The fingers pull this handle to shut a pair of locking pliers. It also forms the front half of the toggle. Datum: main pivot, x rearward, z up, tool locked.

Interfaces:
- Heel rivet at (-3, -38), through a jaw lug 4.8 mm thick.
- Knee rivet at (27.5, -25.4), through a link 4.76 mm thick. Both rivets have a 6.9 mm shank stepping to 6.0 mm for the far side.
- Release lever, 12.5 mm wide, on a pin at (80, -26) stepping from 3.9 to 3.0 mm. Its nose needs a rest at z = -35 at x = 51. Its tail, 15 mm wide, swings 16° down into the handle.
- The link's toe must find a stop below it, near x = 22, after 42° of opening.

Loads: 6.8 kN between heel and knee; 300 N from a gloved hand near x = 107.

Supply: 8,000 a year, for wet sites. The press forms no undercuts and takes no chrome-alloy sheet.

A channel open toward the link gives two walls for the rivets and a floor for the stops in one pressing. It is 1.52 mm C45, hardened and nickel plated.

Its width follows what lies inside. The fork is 8.2 mm wide, 5.16 mm inside, for the lug and the link. The waist is 16 mm, 12.96 mm inside, for the release lever. The grip is 19 mm, which also clears the lever's 15 mm tail. The changes are gradual, so that the sheet can follow them.

The floor runs forward under the heel rivet and catches the link's toe. At x = 51 it carries the lever's nose, and from there it falls away to make room for the lever's swing.

All holes are pierced after forming, larger in one wall than in the other, to fit the stepped rivets closely. At the 6.0 mm end the wall bears 3,400 / (6 × 1.52) = 373 MPa, the highest in this part, and the place to watch for wear.

The model, in CadQuery:

```python
"""Moving handle."""

import math
import cadquery as cq

HEEL, TAIL, LEVER_PIN = (-3, -38), (98, 0), (80, -26)
TOGGLE_ARM, PAST_CENTRE = 33, 1
THRUST = (cq.Vector(*TAIL) - cq.Vector(*HEEL)).normalized()
KNEE = (HEEL[0] + THRUST.x * TOGGLE_ARM - THRUST.y * PAST_CENTRE,
        HEEL[1] + THRUST.y * TOGGLE_ARM + THRUST.x * PAST_CENTRE)


def ease(rows, x, column=1):
    """A size that runs smoothly from one row (x, size, ...) to the next."""
    x = min(max(x, rows[0][0]), rows[-1][0])
    for a, b in zip(rows, rows[1:]):
        if x <= b[0]:
            f = (x - a[0]) / (b[0] - a[0])
            return a[column] + (b[column] - a[column]) * f * f * (3 - 2 * f)


SWELL_W = 20
MOVING_W, MOVING_END = 19, 146
MOVING_T, FORK_W, WAIST_W, EYE_R, LEVER_NOSE = 1.52, 8.2, 16, 7.5, 51
MOVING_WIDTHS = [(33, FORK_W, 3.8), (LEVER_NOSE - 1, WAIST_W, 5), (84, WAIST_W, 5), (110, MOVING_W, 6.5)]
MOVING_BACK = [(-22, -53), (48, -36.5), (200, -57)]
MOVING_SIDE = [(*HEEL, EYE_R), (0, -56, 0), (MOVING_END, -56, 0), (MOVING_END - 5, -45, 5), (75, -80, 60), (52, 18, -40), (*KNEE, EYE_R)]
PIVOT_D = 7
RIVET_STEP = 1
PIVOT_PLAY = 0.1
LEVER_PIN_D = 4


def outline(arcs):
    """A closed wire from arcs (centre x, centre z, radius) and the tangents between them."""
    tangents = []
    for (ax, az, ra), (bx, bz, rb) in zip(arcs, arcs[1:] + arcs[:1]):
        run = math.hypot(bx - ax, bz - az)
        angle = math.atan2(bz - az, bx - ax) - math.pi / 2 - math.asin((rb - ra) / run)
        c, s = math.cos(angle), math.sin(angle)
        tangents.append(((ax + c * ra, az + s * ra), (bx + c * rb, bz + s * rb)))
    path = cq.Workplane("XZ").moveTo(*tangents[0][0])
    for (_, end), (start, _) in zip(tangents, tangents[1:] + tangents[:1]):
        path = path.lineTo(*end)
        if math.dist(end, start) > 1e-6:
            path = path.tangentArcPoint(start, relative=False)
    return path.close()


def form(inside=False):
    """The body that the channel is pressed to, or the room inside it."""
    wall, sections = MOVING_T * inside, []
    rim = KNEE[1] + EYE_R + 10 + wall
    for x in range(int(HEEL[0] - EYE_R) - 8, MOVING_END + 12, 4):
        y = ease(MOVING_WIDTHS, x) / 2 - wall * math.hypot(1, (ease(MOVING_WIDTHS, x + 1) - ease(MOVING_WIDTHS, x - 1)) / 4)
        z = ease(MOVING_BACK, x) + wall * math.hypot(1, (ease(MOVING_BACK, x + 1) - ease(MOVING_BACK, x - 1)) / 2)
        section = cq.Wire.makePolygon([(x, -y, rim), (x, -y, z), (x, y, z), (x, y, rim)], close=True)
        corners = [v for v in section.Vertices() if v.Z < rim - 1]
        sections.append(section.fillet2D(ease(MOVING_WIDTHS, x, 2) - wall, corners))
    return cq.Workplane(obj=cq.Solid.makeLoft(sections))


def rivet_sizes(pivot):
    """A rivet's shank and tail. Each fits its wall closely, so that both walls share the load; only the pivot has play."""
    return pivot - PIVOT_PLAY, pivot - RIVET_STEP


def cross_holes(places, d, far_d):
    """Holes along y; those in the wall at -y may be smaller."""
    near = cq.Workplane("XZ").pushPoints(places).circle(d / 2).extrude(-SWELL_W)
    far = cq.Workplane("XZ").pushPoints(places).circle(far_d / 2).extrude(SWELL_W)
    return near.union(far)


result = (
    form()
    .cut(form(inside=True))
    .intersect(outline(MOVING_SIDE).extrude(SWELL_W, both=True))
    .cut(cross_holes([HEEL, KNEE], *rivet_sizes(PIVOT_D)))
    .cut(cross_holes([LEVER_PIN], *rivet_sizes(LEVER_PIN_D)))
)
```
